The rear bell of a servo motor carries the rear bearing, the encoder and both connectors. Datum: the shell's rear face, z forward, y up.

- Shell: 89 mm bore, 8 deep; M4 at (±44, 26), (±26, -44); 3 mm dowel at (14.5, -45.5).
- Bearing 15 x 35 x 11, z 1 to 12, 200 N; its outer ring must slide, pushed by a 2.5 mm high wave spring behind it.
- Winding: ends at z 9.7, outside 52 mm diameter.
- Encoder: 50 mm diameter, z -9 to -32; its mount takes M3 screws at (±33.5, 0), z -14.
- Connectors: 28 mm square feet on a flat at y 51, centres x ±19.5, z -18; M3 at ±11.3 mm.
- Lid at z -34: 85.94 mm spigot, M3 at (±43.2, ±16).
- Phase and signal leads pass separately; one M4 earth point.
- 100 °C; sealed joints; 6,000 a year.

So many seats in one piece suit a die casting in A380. A slide forms the connector pad, because its holes lie across the die's pull.

A 4.5 mm web separates the winding from the encoder chamber. It has two windows, each 12 mm wide, which keep phase leads apart from signal leads. Two 22 mm ways lead up through the pad. The pad is 70 mm wide, enough for both feet, and its M3 threads are 5.3 mm deep.

The bearing seat is 35.03 mm, so the outer ring can slide under the spring. An O-ring groove in the seat adds friction against creep. The hub reaches forward inside the winding's 52 mm opening, which saves length.

In the chamber three posts rise to z -14, two for the encoder's mount and one for the earth screw. Hollows behind the pad and in the side arms keep thick corners from becoming solid lumps. A spigot with an O-ring groove centres and seals the bell on the shell.

The model, in CadQuery:

```python
"""Rear end bell."""

from math import cos, hypot, radians, sin, tan
import cadquery as cq

STOCK, DRAFT, CORE_DRAFT = 0.5, 1.5, 3  # machining stock, outer and inner draft of the die castings
HOUSING, HOUSING_END = 98, -140
RIB_EDGE = 31
TOP_EDGE_R = 2.5
PORT_FAR, PORT_NEAR = 44, 26  # screw places in the ribs
REAR_SEAT = 89
SPIGOT_L = 7
SPIGOT_WALL = 3.5
SPIGOT_PLAY, LEAD_IN, CORNER_R = 0.06, 0.8, 0.5
M4_CLEAR = 4.5
M3_DEPTH = 6.5
PAD_DEPTH = 5.3
EARTH_DEPTH = 8
GROOVE_W = 2.1
GROOVE_DEPTH = 1.15
GROOVE_AT = 2.2
DOWEL_D, DOWEL_L, DOWEL_PLAY, DOWEL_AT = 3, 10, 0.1, (14.5, -45.5)  # clocks the rear bell
BELL_L, BELL_R, EAR_T = 34, 47.2, 3
PAD_W, PAD_H, PAD_STOCK, PAD_EDGE, PAD_EDGE_FROM = 70, 51, 0.3, 1.5, 36
ARM_EDGE, ARM_CREASE, ARM_LEAN = 21.3, 15, 1.2
CHAMBER_D, CHAMBER_SEAT_L, WEB_Z = 86, 6, -4
REAR_HUB_D, REAR_HUB_BORE = 43, 24
WINDOW_R = 32
WINDOW_W = 12
WINDOW_FROM = 24
WINDOW_ARC = 42
POST_R, POST_D, POST_Z = 33.5, 8, -14  # posts for the tether, which is the encoder's mount, and for the earth lug
LEAD_HOLE, PILOT_PIN = 22, (2.2, 5)  # cored ways and pilot holes of the pad
ARM_CORE, ARM_CORE_AT, ARM_CORE_L = (5.5, 7), (41.6, -24.4), 17
ARM_FRONT_CORE, ARM_FRONT_CORE_AT, ARM_FRONT_CORE_L = (5.5, 7.5), (42.6, -24.5), 14
PAD_CORE_R, PAD_CORE_FROM, PAD_CORE_TO, PAD_CORE_TOP, PAD_CORE_L = 46.3, 7, 30, 48.5, 4
COVER_SCREW = (43.2, 16)
REAR_BEARING, REAR_BEARING_Z = (15, 35, 11, 21.4), -139  # 6202, floating
FLOATING_PLAY = 0.03
CREEP_DEPTH = 1.3
SPRING_H = 2.5
TETHER_TIP = 38.5
SWIVEL_Z = -158
SWIVEL_APART = 39
BASE_HOLES = 22.6


def corners(x, y):
    return [(x, y), (-x, y), (-x, -y), (x, -y)]


def mirrored(half):
    """A right half, with its mirror image across the y axis."""
    return half + [(-p[0], *p[1:]) for p in half[::-1]]


def outline(points):
    """A sketch through corners (x, y) or (x, y, radius)."""
    sketch = cq.Sketch().face(cq.Wire.makePolygon([cq.Vector(p[0], p[1], 0) for p in points], close=True))
    for p in points:
        if len(p) > 2:
            corner = cq.selectors.NearestToPointSelector((p[0], p[1], 0))
            sketch = sketch.vertices(corner).fillet(p[2]).reset()
    return sketch


def turned(points):
    """A solid of corners (r, z) or (r, z, radius), revolved about z."""
    return cq.Workplane("XZ").placeSketch(outline(points)).revolve(360, (0, 0, 0), (0, 1, 0))


def drafted(depth, angle=CORE_DRAFT):
    return abs(depth) * tan(radians(angle))


REAR_PORTS = corners(PORT_FAR, PORT_NEAR)[:2] + corners(PORT_NEAR, PORT_FAR)[2:]
WINDOWS = [WINDOW_FROM, 180 - WINDOW_FROM - WINDOW_ARC]
TETHER_POSTS, EARTH_POST = [(POST_R, 0), (-POST_R, 0)], (0, POST_R)
PAD_Z = SWIVEL_Z - HOUSING_END
SWIVELS = [(-SWIVEL_APART / 2, PAD_Z), (SWIVEL_APART / 2, PAD_Z)]  # power, feedback: x and z on the pad
BASE_SCREWS = corners(BASE_HOLES / 2, BASE_HOLES / 2)
PAD_SCREWS = [(x + u, z + v) for x, z in SWIVELS for u, v in BASE_SCREWS]


def spigot_contour(seat, face, way, length, rim):
    """A centring spigot that stands on the joint face, from its bore over its lead-in to the rim of that face."""
    r, end = (seat - SPIGOT_PLAY) / 2, face + way * length
    return [(r - SPIGOT_WALL - 1, end), (r - 0.5, end), (r, end - way * 1), (r, face, CORNER_R), (rim, face)]


def ring_groove(seat, face, way):
    """Root radius and the two flanks of a spigot's O-ring groove."""
    return (seat / 2 - GROOVE_DEPTH, *sorted((face + way * GROOVE_AT, face + way * (GROOVE_AT + GROOVE_W))))


def groove_ring(root, z0, z1, out):
    return turned([(root, z0), (root + out, z0), (root + out, z1), (root, z1)])


RIM = 68  # past the bell's farthest corners
REAR_HUB_H, SPRING_Z = REAR_BEARING_Z + REAR_BEARING[2] - HOUSING_END, REAR_BEARING_Z - SPRING_H - HOUSING_END
REAR_SPIGOT, REAR_GROOVE = spigot_contour(REAR_SEAT, 0, 1, SPIGOT_L, RIM), ring_groove(REAR_SEAT, 0, 1)
SLIDING_SEAT = (REAR_BEARING[1] + FLOATING_PLAY) / 2
CREEP_GROOVE = (REAR_BEARING[1] / 2 + CREEP_DEPTH, (REAR_HUB_H - GROOVE_W) / 2, (REAR_HUB_H + GROOVE_W) / 2)
REAR_BORE = [(SLIDING_SEAT + 0.5, REAR_HUB_H), (SLIDING_SEAT, REAR_HUB_H - LEAD_IN), (SLIDING_SEAT, SPRING_Z, CORNER_R), (REAR_HUB_BORE / 2, SPRING_Z), (REAR_HUB_BORE / 2, WEB_Z - 1)]
CHAMBER_SEAT = [(CHAMBER_D / 2 + 0.5, -BELL_L), (CHAMBER_D / 2, LEAD_IN - BELL_L), (CHAMBER_D / 2, CHAMBER_SEAT_L - BELL_L), (CHAMBER_D / 2 - 1, CHAMBER_SEAT_L + 1 - BELL_L)]
POST_TOPS = [(TETHER_TIP + 1, POST_Z - 2), (TETHER_TIP + 1, POST_Z, 0.4), (POST_R - POST_D, POST_Z)]


def tap_drill(thread):
    """Core drill, and how much deeper than the thread it goes at full diameter."""
    pitch = {3: 0.5, 4: 0.7, 6: 1}[thread]
    return thread - pitch, 3 * pitch


def tapped_hole(thread, depth):
    """A blind tapped hole from z = 0 downward, with the drill's point and a countersunk mouth."""
    core, more = tap_drill(thread)
    return turned([(0, 0), (thread / 2 + 0.2, 0), (thread / 2, -0.2), (thread / 2, -depth), (core / 2, -depth), (core / 2, -depth - more), (0, -depth - more - core / 2 * tan(radians(20)))])


def dowel_hole(d):
    depth = DOWEL_L / 2 + 0.5
    return turned([(0, 0), (d / 2 + 0.3, 0), (d / 2, -0.3), (d / 2, -depth), (d / 2 - 0.1, -depth), (d / 2 - 0.1, -depth - 1), (0, -depth - 1.5)])


def rounded_block(size, radius, depth, draft):
    """A block with rounded corners that stands on z = 0 and narrows upward."""
    section = cq.Sketch().rect(*size).vertices().fillet(radius)
    return cq.Workplane("XY").placeSketch(section).extrude(depth, taper=draft)


def cored_pocket(size, depth, draft):
    """The steel that forms a hollow, standing on z = 0."""
    return rounded_block(size, 2, depth, draft).faces(">Z").edges().fillet(0.8)


def from_below(tool, places, z):
    """Copies of a tool, upside down at height z."""
    tool = tool.rotate((0, 0, 0), (1, 0, 0), 180)
    return [tool.translate((x, y, z)) for x, y in places]


def chamber():
    r, back = CHAMBER_D / 2 - 0.3, -BELL_L - STOCK
    return turned([(0, back), (r, back), (r - drafted(back - WEB_Z, 1), WEB_Z, 1), (0, WEB_Z)])


def window():
    """A lead window through the web, which starts on the x axis."""
    inner, outer = WINDOW_R - WINDOW_W / 2, WINDOW_R + WINDOW_W / 2

    def at(r, angle):
        return r * cos(radians(angle)), r * sin(radians(angle))

    return (
        cq.Workplane("XY", origin=(0, 0, WEB_Z))
        .moveTo(outer, 0)
        .threePointArc(at(outer, WINDOW_ARC / 2), at(outer, WINDOW_ARC))
        .tangentArcPoint(at(inner, WINDOW_ARC), relative=False)
        .threePointArc(at(inner, WINDOW_ARC / 2), (inner, 0))
        .tangentArcPoint((outer, 0), relative=False)
        .close()
        .extrude(STOCK - WEB_Z, taper=CORE_DRAFT)
    )


def lead_core():
    """The cored way from the pad down into the chamber; its z points out of the pad."""
    depth = PAD_H - WINDOW_R + 6
    return turned([(0, 0), (LEAD_HOLE / 2, 0), (LEAD_HOLE / 2 - drafted(depth, DRAFT), -depth), (0, -depth)])


def pilot_pin():
    d, depth = PILOT_PIN
    return turned([(0, 0), (d / 2, 0), (d / 2 - drafted(depth), -depth), (0, -depth)])


def on_pad(tool, places, height=PAD_H):
    """Copies of a tool at places (x, z) of the pad."""
    tool = tool.rotate((0, 0, 0), (1, 0, 0), -90)
    return [tool.translate((x, height, z)) for x, z in places]


def joint_face_cores():
    """Hollows behind the pad and the side arms, which the housing covers."""
    sections = []
    for depth in (0, PAD_CORE_L):
        inset = drafted(depth)
        width, top = PAD_CORE_TO - PAD_CORE_FROM - 2 * inset, PAD_CORE_TOP - inset
        section = (
            cq.Sketch()
            .push([((PAD_CORE_FROM + PAD_CORE_TO) / 2, top / 2)])
            .rect(width, top)
            .reset()
            .circle(PAD_CORE_R + inset, mode="s")
            .vertices()
            .fillet(1.1 - inset)
            .reset()
        )
        sections.append(section.moved(cq.Location(cq.Vector(0, 0, STOCK - depth))))
    core = cq.Workplane("XY").placeSketch(*sections).loft(ruled=True).faces("<Z").edges().fillet(0.6)
    arms = from_below(cored_pocket(ARM_FRONT_CORE, ARM_FRONT_CORE_L, DRAFT), corners(*ARM_FRONT_CORE_AT)[:2], STOCK)
    return [core, core.mirror("YZ"), *arms]


def rear_bell_casting():
    h, back = HOUSING / 2, -BELL_L - STOCK
    spigot, hub_top, spigot_top = REAR_SEAT / 2, REAR_HUB_H + STOCK, SPIGOT_L + STOCK
    side = [(h - ARM_LEAN, -RIB_EDGE, 6), (h, -ARM_CREASE), (h, ARM_CREASE), (h - ARM_LEAN, ARM_EDGE, 3)]
    foot = [(-y, -x, *r) for x, y, *r in [(h - ARM_LEAN, -ARM_EDGE, 3)] + side[1:]] + [(-ARM_EDGE, 0), (ARM_EDGE, 0)]
    pad = [(PAD_W / 2, 0), (PAD_W / 2, PAD_H + 3)]

    # drum with two side arms, a foot and the connector pad
    block = cq.Workplane("XY", origin=(0, 0, STOCK)).circle(BELL_R).extrude(-1)
    for points in (mirrored(side), foot, mirrored(pad)):
        block = block.union(cq.Workplane("XY", origin=(0, 0, STOCK)).placeSketch(outline(points)).extrude(-1))
    block = block.edges("|Z").filter(lambda e: abs(hypot(e.Center().x, e.Center().y) - BELL_R) < 0.01).fillet(1)
    front = block.faces(">Z").wires().val()
    rear = front.offset2D(-drafted(back - STOCK, DRAFT), "intersection")[0].translate(cq.Vector(0, 0, back - STOCK))
    bell = cq.Workplane(obj=cq.Solid.makeLoft([front, rear], True))

    # thin ears that lie on the housing's ribs
    ear = rounded_block((HOUSING, RIB_EDGE - ARM_CREASE - 3 + 0.4), 1, EAR_T + STOCK, CORE_DRAFT)
    foot_ear = rounded_block((2 * RIB_EDGE, h + 0.4), TOP_EDGE_R, EAR_T + STOCK, CORE_DRAFT)
    ear_y = (RIB_EDGE + ARM_CREASE + 3) / 2
    for part in from_below(ear, [(0, ear_y), (0, -ear_y)], STOCK) + from_below(foot_ear, [(0, -h / 2)], STOCK):
        bell = bell.union(part)
    bell = bell.cut(cq.Workplane("XY", origin=(0, PAD_H + PAD_STOCK, 0)).box(2 * RIM, RIM, 2 * RIM, centered=(True, False, True)))

    # spigot and bearing hub
    bell = bell.union(turned([(spigot - SPIGOT_WALL - drafted(SPIGOT_L), STOCK), (spigot + STOCK + drafted(SPIGOT_L, DRAFT), STOCK), (spigot + STOCK, spigot_top), (spigot - SPIGOT_WALL, spigot_top)]))
    bell = bell.union(turned([(0, STOCK), (REAR_HUB_D / 2 + drafted(REAR_HUB_H, DRAFT), STOCK), (REAR_HUB_D / 2, hub_top), (0, hub_top)]))
    bell = (
        bell.edges("%CIRCLE")
        .filter(lambda e: abs(e.Center().z - STOCK) < 0.01 and REAR_HUB_D / 2 < e.radius() < spigot + 1)
        .fillet(0.8)
    )

    # encoder chamber with its three posts
    bell = bell.cut(chamber())
    tall = WEB_Z - POST_Z + STOCK
    post = turned([(0, -tall), (POST_D / 2, -tall), (POST_D / 2 + drafted(tall), 0, 0.8), (POST_D / 2 + 1.6, 0), (POST_D / 2 + 1.6, 1), (0, 1)])
    for x, y in TETHER_POSTS + [EARTH_POST]:
        bell = bell.union(post.translate((x, y, WEB_Z)))

    # hollows in the thick corners
    for core in joint_face_cores():
        bell = bell.cut(core)
    arm_core = cored_pocket(ARM_CORE, ARM_CORE_L, DRAFT)
    for way in (1, -1):
        bell = bell.cut(arm_core.translate((way * ARM_CORE_AT[0], ARM_CORE_AT[1], back)))

    # cored bore, lead windows and ways to the connectors
    seat, lip = SLIDING_SEAT - 0.3, REAR_HUB_BORE / 2 - 0.4
    bell = bell.cut(turned([(0, hub_top), (seat, hub_top), (seat - 0.5, SPRING_Z + STOCK, 0.8), (lip, SPRING_Z + STOCK), (lip - 0.2, WEB_Z), (0, WEB_Z)]))
    for angle in WINDOWS:
        bell = bell.cut(window().rotate((0, 0, 0), (0, 0, 1), angle))
    for core in on_pad(lead_core(), SWIVELS, PAD_H + PAD_STOCK) + on_pad(pilot_pin(), PAD_SCREWS, PAD_H + PAD_STOCK):
        bell = bell.cut(core)
    return bell


bell = (
    rear_bell_casting()
    .cut(turned(REAR_SPIGOT + [(RIM, REAR_HUB_H), (REAR_SPIGOT[0][0], REAR_HUB_H)]))
    .cut(groove_ring(*REAR_GROOVE, 2))
    .cut(turned(REAR_BORE + [(0, WEB_Z - 1), (0, REAR_HUB_H)]))
    .cut(groove_ring(*CREEP_GROOVE, -2))
    .cut(turned(CHAMBER_SEAT + [(0, CHAMBER_SEAT[-1][1]), (0, -BELL_L)]))
)
# hub, rear and pad faced to size
bell = bell.intersect(
    cq.Workplane("XY", origin=(0, PAD_H - 2 * RIM, -BELL_L)).box(2 * RIM, 2 * RIM, BELL_L + REAR_HUB_H, centered=(True, False, False))
)
bell = bell.cut(turned(POST_TOPS + [(POST_TOPS[-1][0], POST_TOPS[0][1])]))
bell = bell.cut(cq.Workplane("XY", origin=(0, 0, -EAR_T)).pushPoints(REAR_PORTS).circle(M4_CLEAR / 2).extrude(EAR_T))

m3_hole = tapped_hole(3, M3_DEPTH)
for hole in [
    *on_pad(tapped_hole(3, PAD_DEPTH), PAD_SCREWS),
    *from_below(m3_hole, TETHER_POSTS, POST_Z),
    *from_below(m3_hole, corners(*COVER_SCREW), -BELL_L),
    *from_below(tapped_hole(4, EARTH_DEPTH), [EARTH_POST], POST_Z),
]:
    bell = bell.cut(hole)

# chamfers on the pad's front corners, which run out above the housing
for x in (PAD_W / 2, -PAD_W / 2):
    bell = bell.cut(
        cq.Workplane("XZ", origin=(0, PAD_EDGE_FROM, 0))
        .polyline([(x - PAD_EDGE, 0), (x, -PAD_EDGE), (x + PAD_EDGE, 0)])
        .close()
        .extrude(-PAD_H)
    )
    bell = bell.cut(turned([(0, 0), (PAD_EDGE, 0), (0, -PAD_EDGE)]).translate((x, PAD_EDGE_FROM, 0)))
bell = bell.cut(dowel_hole(DOWEL_D + DOWEL_PLAY).translate((*DOWEL_AT, 0)))

result = bell
```
